- A junction box hangs under the edge of a machine base. This part closes one end of it and carries half its weight.
- The box is a channel of 2 mm steel, 70 mm high and 70 mm deep, open toward the outside. Take the middle of that section as datum.
- The deck to hang from is steel, its underside 76 mm above the datum.
- A frame rail is in the way: its lower face is 36 mm above the datum, and its inner face 32 mm toward the outside.
- A flat frame closes round the box's mouth, 35 mm outward of the datum.
- Box and contents weigh about 6 kg. Allow for a 200 N outward tug on a plug, shared by both ends. The box is 640 mm long; its plugs sit at the datum's height, the outermost 90 mm from one end.
- The box must be closed against dust.
- Needed: 60 a year.

One flat plate can be both lid and hanger, which saves a separate bracket. It is laser-cut from 3 mm S235.

The lower part is 70 × 70 mm and covers the end of the channel, with its edges open for an all-round weld. Above it a tongue 54 mm wide rises 41 mm to the deck. Centred on the box, the tongue ends 27 mm toward the outside, so it passes the rail with 5 mm to spare.

The tug sets the strength. On the outermost plug, the nearer end takes 200 × 550 / 640 = 172 N. At 76 mm below the deck this bends the tongue with 13.1 N m in its own plane. Its section modulus is 3 × 54² / 6 = 1,458 mm³, so the stress is about 9 MPa, which is little for S235. The box's weight hardly counts beside that.

The part in build123d (millimetres):

```python
"""Box end. Closes an end of the channel, and reaches up behind the rail to the deck"""

from build123d import *

TUBE = 40
CASTER_H = 102
DECK_Z = CASTER_H + TUBE
BOX_H = 70
BOX_DEPTH = 70
END_T = 3
HANGER_W = 54
BOX_Z = CASTER_H - 1 - BOX_H / 2


def outline(points):
    with BuildSketch() as sketch:
        Polygon(*points, align=None)
    return sketch.sketch


def box_end_outline():
    half = [(BOX_DEPTH / 2, -BOX_H / 2), (BOX_DEPTH / 2, BOX_H / 2), (HANGER_W / 2, BOX_H / 2), (HANGER_W / 2, DECK_Z - BOX_Z)]
    return half + [(-x, y) for x, y in reversed(half)]


with BuildPart() as end:
    extrude(outline(box_end_outline()), END_T)

result = end.part
```
